A multirotor stands on four legs, two at the front and two at the rear. Each continues a 2 mm thick arched centre plate down to a skid tube that links the front and rear legs on its side.

In the plane of the leg, x from the aircraft's centreline and z from the ground:
- M4 screw points shared with the centre plate at (74, 156) and (114, 112.5); each screw runs on into the end of a 7 mm aluminium spacer, 96 mm long, that joins the front and rear arches and keeps the leg's top from tilting
- skid tube, 6 mm diameter, centred at (139, 8.5)
- the camera cradle swings out to x = 87 beside the front legs, about 70 mm above the ground

The skid does not stop its two legs from leaning fore and aft together. A landing at 1 m/s puts 77 N up through each foot. The legs meet hard ground and dry grass, and must be replaceable one at a time. 800 a year.

The danger is leaning out of the plate's own plane. Below the lower screw the leg stands free for 104 mm and is about 15 mm wide. As a column fixed at the top and free at the foot, with a stiffness of 7 GPa, a 4 mm leg sways at about 130 N. At 3 mm it would sway at about 55 N, less than the 77 N of a landing.

In its own plane the leg is a curved band between two arcs, which widens from 13.5 mm near the foot towards the screws, where bending grows. Its inner edge stays beyond x = 120 below z = 80, well clear of the camera.

The foot is a 17 mm round with a 6.2 mm hole for the skid, blended in with 12 mm radii. The upper end laps the centre plate over both screws, and a window between them saves weight. Phenolic laminate is light, and routing cuts the outline without tooling.

The part in CadQuery (millimetres):

```python
"""Arch leg, drawn flat: y is the height above the ground (z in the brief), and the thickness runs along z."""

import cadquery as cq

LEG_T = 4
M4_CLEAR = 4.2
ARCH_TOP = 183
OUTER_ARC, OUTER_R, INNER_ARC, INNER_R = (-53.5, 25), 200, (0, 23), 133
OUTER_RIM = 8
INNER_RIM = 10
LEG_SCREWS = ((74, 156), (114, 112.5))
LEG_END = ((73.5, 183), (57, 140))
LEG_WINDOW_ENDS = (((90, 153), (80, 141)), ((100, 121), (109, 126)))
FOOT_X = 139
FOOT_D = 17
SKID_D = 6


def turned(point, angle):
    return cq.Location(cq.Vector(*point), cq.Vector(0, 0, 1), angle)


def plate(sketch, thickness):
    return cq.Workplane("XY").placeSketch(sketch).extrude(thickness)


def half_plane(a, b):
    """All that lies to the left of the line from a to b."""
    a, b = cq.Vector(*a), cq.Vector(*b)
    way = (b - a).normalized() * 400
    left = cq.Vector(-way.y, way.x)
    return [a - way, a + way, a + way + left, a - way + left, a - way]


def arch_band(outer_rim, inner_rim):
    """The right half of the arch between its two arcs, less a rim on each."""
    return (
        cq.Sketch()
        .push([turned(OUTER_ARC, 180)])
        .circle(OUTER_R - outer_rim)
        .push([turned(INNER_ARC, 180)])
        .circle(INNER_R + inner_rim, mode="s")
        .push([(OUTER_R / 2, (ARCH_TOP + FOOT_D / 2) / 2)])
        .rect(OUTER_R, ARCH_TOP - FOOT_D / 2, mode="i")
        .reset()
    )


def leg_window():
    window = arch_band(OUTER_RIM, INNER_RIM)
    for end in LEG_WINDOW_ENDS:
        window = window.polygon(half_plane(*end), mode="i")
    return window.clean().reset().vertices().fillet(2.5).reset()


leg = (
    arch_band(0, 0)
    .polygon(half_plane(*LEG_END), mode="i")
    .push([turned((FOOT_X, FOOT_D / 2), 90)])
    .circle(FOOT_D / 2)
    .reset()
    .clean()
    .vertices(cq.selectors.BoxSelector((0, FOOT_D / 2, -1), (2 * FOOT_X, FOOT_D, 1)))
    .fillet(12)
    .reset()
    .push(LEG_SCREWS)
    .circle(M4_CLEAR / 2, mode="s")
    .push([(FOOT_X, FOOT_D / 2)])
    .circle((SKID_D + 0.2) / 2, mode="s")
    .reset()
)

result = plate(leg, LEG_T).cut(plate(leg_window(), LEG_T))
```
